A heavy round camera housing on a survey vehicle is held by two split rings. This part is the lower half of a ring.

- Datum: the housing's axis, on the joint plane between the halves.
- Housing: anodised aluminium, 194 mm across, with a groove 28.6 mm wide and 191 mm across its floor. The ring must stop it sliding lengthwise.
- Upper half: two M6 bolts, 120 mm either side, come through it and reach 15 mm past the joint plane.
- Two carrying arms bolt to some of these parts from below, one at each of the same two places, against faces 30 mm under the joint plane, each with one M6 screw 12 mm deep.
- A flat plate, 110 mm wide, lies 116 mm below the axis: two M6 screws at ±42 mm, 13 mm deep.
- Load: 8 kg housing, 3 g.
- Sea water; 40 a year.

The ring sits in the groove: it is 28 mm thick and bored to 191.1 mm, so its rim reaches about 1.5 mm into the housing and holds it lengthwise even if the bolts slacken. Acetal does this without scratching the anodising or forming a galvanic pair. All contours run straight through, so it is milled from sheet.

The half stops 1 mm short of the joint plane, so the bolts clamp the housing before the halves meet. The ring is about 15 mm thick radially. Each ear reaches down to the arm's face at 30 mm and has one M6 thread right through. The upper bolt uses 14 mm of it and the arm's screw 12 mm, so they never touch in the 29 mm available. At 240 N the ears are hardly stressed.

Below, a flat pad 110 mm wide meets the plate, with two M6 threads 16 mm deep. Four 5 mm holes go through the ring's faces.

The model, in CadQuery:

```python
"""Cage saddle, drawn upside down: the origin is on the housing's axis, in the middle of the ring's thickness, and +y points down to the plate."""

from math import hypot, radians, tan
import cadquery as cq

PITCH = {3: 0.5, 4: 0.7, 5: 0.8, 6: 1, 8: 1.25, 12: 1.5, 20: 1.5}
SLIP = 0.1  # play of a spigot, or of a clamp before it is drawn shut
LEAD = 0.5  # a thread's tool starts this far outside the face
CAMERA_D = 194
CAGE_T = 28
CAGE_WALL = 14
CAGE_GAP = 2
CAGE_SEAT = 191  # the cage's rings lie in shallow grooves, so that the housing can't slide out
CAGE_EAR, CAGE_EAR_H, CAGE_SCREW_X, CAGE_PAD, CAGE_PAD_W, CAGE_PAD_SCREWS = 132, 30, 120, 116, 110, 84
CAGE_EYES, CAGE_EYE_D = [(106, 16), (26, 105)], 5  # through the rings' faces, at each ear and pad
SIDES = (-1, 1)  # either side of the middle


def block(width, height, corner):
    """A block standing on y = 0, with its upper corners rounded."""
    return (
        cq.Workplane("XY")
        .center(0, height / 2)
        .rect(width, height)
        .extrude(CAGE_T / 2, both=True)
        .edges("|Z and >Y")
        .fillet(corner)
    )


def tapped(m, depth):
    """A blind thread; its tap drill goes three pitches deeper."""
    core, floor = round(m - PITCH[m] + 0.001, 1), depth + 3 * PITCH[m]
    return (
        cq.Workplane("XY")
        .polyline([
            (0, LEAD),
            (m / 2, LEAD),
            (m / 2, -depth),
            (core / 2, -depth),
            (core / 2, -floor),
            (0, -floor - core / 2 / tan(radians(59))),
        ])
        .close()
        .revolve(360, (0, 0), (0, 1))
    )


hole = 6
ring_r = CAMERA_D / 2 + CAGE_WALL

half = (
    cq.Workplane("XY")
    .circle(ring_r)
    .extrude(CAGE_T / 2, both=True)
    .union(block(2 * CAGE_EAR, CAGE_EAR_H, 3))
    .union(block(CAGE_PAD_W, CAGE_PAD, 2))
    .cut(
        cq.Workplane("XY")
        .box(3 * CAGE_EAR, 2 * CAGE_PAD, 2 * CAGE_T)
        .translate((0, CAGE_GAP / 2 - CAGE_PAD, 0))
    )
)

# the inside corners, where the ring meets the ears and the pad
half = (
    half.edges("|Z")
    .filter(lambda e: abs(hypot(e.Center().x, e.Center().y) - ring_r) < 0.01)
    .fillet(4.5)
)

half = half.cut(cq.Workplane("XY").circle((CAGE_SEAT + SLIP) / 2).extrude(CAGE_T, both=True))
half = half.cut(
    cq.Workplane("XY")
    .pushPoints([(s * x, y) for x, y in CAGE_EYES for s in SIDES])
    .circle(CAGE_EYE_D / 2)
    .extrude(CAGE_T, both=True)
)
half = half.cut(
    cq.Workplane("XZ", origin=(0, CAGE_EAR_H, 0))
    .pushPoints([(s * CAGE_SCREW_X, 0) for s in SIDES])
    .circle(hole / 2)
    .extrude(CAGE_EAR_H)
)
for s in SIDES:
    half = half.cut(tapped(6, 16).translate((s * CAGE_PAD_SCREWS / 2, CAGE_PAD, 0)))

result = half
```
